A towing bridle straddles a sonar body, and on each side this part forms the inner half of a fork over a 5 mm bracket upright, so that the 10 mm pivot bolt is held on both sides. Take the pivot axis and the upright's inner face as datum: the bridle's leg is a 23 mm stainless rod whose axis runs square to the pivot, 18.5 mm outboard; a bush flange needs 2 mm inboard of the face, screw heads begin 8.5 mm inboard, and the upright's top edge is 14 mm above the pivot. The bridle swings from 45° aft to 59° forward in seawater, this half carries about 1.8 kN along the leg, the bush needs a 12 mm seat, and 50 parts are needed a year.

Between the 2 mm bush gap and the screw heads lie 6.5 mm, so the cheek is 6 mm thick. It is 26 mm wide. Beside the 12 mm seat, (26 − 12) × 6 = 84 mm² carries 1,780 N at 21 MPa.

A bridge reaches over the upright to the leg. It starts 60 mm from the pivot. At 59° forward its lowest corner is 60 cos 59° − 13 sin 59° = 20 mm above the pivot, so it clears the upright's edge by about 6 mm. The bridge is 18 mm long and ends in a groove that fits the 23 mm rod 3.5 mm deep, which locates the part for welding.

I mill cheek and bridge in one from 316, which welds to the rod and saves a joint in the load path. The pivot hole is drilled and reamed to 12 H7 after welding, so heat can't pull it out of line and the pressed-in bush sits tight.

CAD program (CadQuery, mm):

```python
"""Cheek. With the leg it forks over the tow bracket.

The origin lies on the pivot axis, in the cheek's inboard face, 8 mm inboard of the upright's inner face. x runs up the leg, z outboard.
"""

import cadquery as cq

BRACKET_T = 5
BRACKET_Y = 243
ROD_D = 23
BOSS_L = 23
PIVOT_HOLE, FORK_GAP = 12, 2
LEG_Y = BRACKET_Y + FORK_GAP + BOSS_L / 2
CHEEK_W, CHEEK_T, CHEEK_L, CHEEK_BRIDGE, CHEEK_SEAT = 26, 6, 78, 18, 3.5
CHEEK_Y = BRACKET_Y - BRACKET_T - FORK_GAP - CHEEK_T
CHEEK_H = LEG_Y - ROD_D / 2 + CHEEK_SEAT - CHEEK_Y


def cheek_outline():
    return (
        cq.Workplane("XY")
        .moveTo(0, -CHEEK_W / 2)
        .lineTo(CHEEK_L, -CHEEK_W / 2)
        .lineTo(CHEEK_L, CHEEK_W / 2)
        .lineTo(0, CHEEK_W / 2)
        .threePointArc((-CHEEK_W / 2, 0), (0, -CHEEK_W / 2))
        .close()
    )


bridge = cq.Workplane("XY", origin=(CHEEK_L - CHEEK_BRIDGE / 2, 0, 0)).box(
    CHEEK_BRIDGE, CHEEK_W, CHEEK_H, centered=(True, True, False)
)
rod = (
    cq.Workplane("YZ", origin=(CHEEK_L, 0, LEG_Y - CHEEK_Y))
    .circle(ROD_D / 2)
    .extrude(1.5 * CHEEK_BRIDGE, both=True)
)

result = (
    cheek_outline()
    .extrude(CHEEK_T)
    .union(bridge)
    .cut(rod)
    .faces("<Z")
    .workplane(origin=(0, 0, 0))
    .hole(PIVOT_HOLE)
)
```
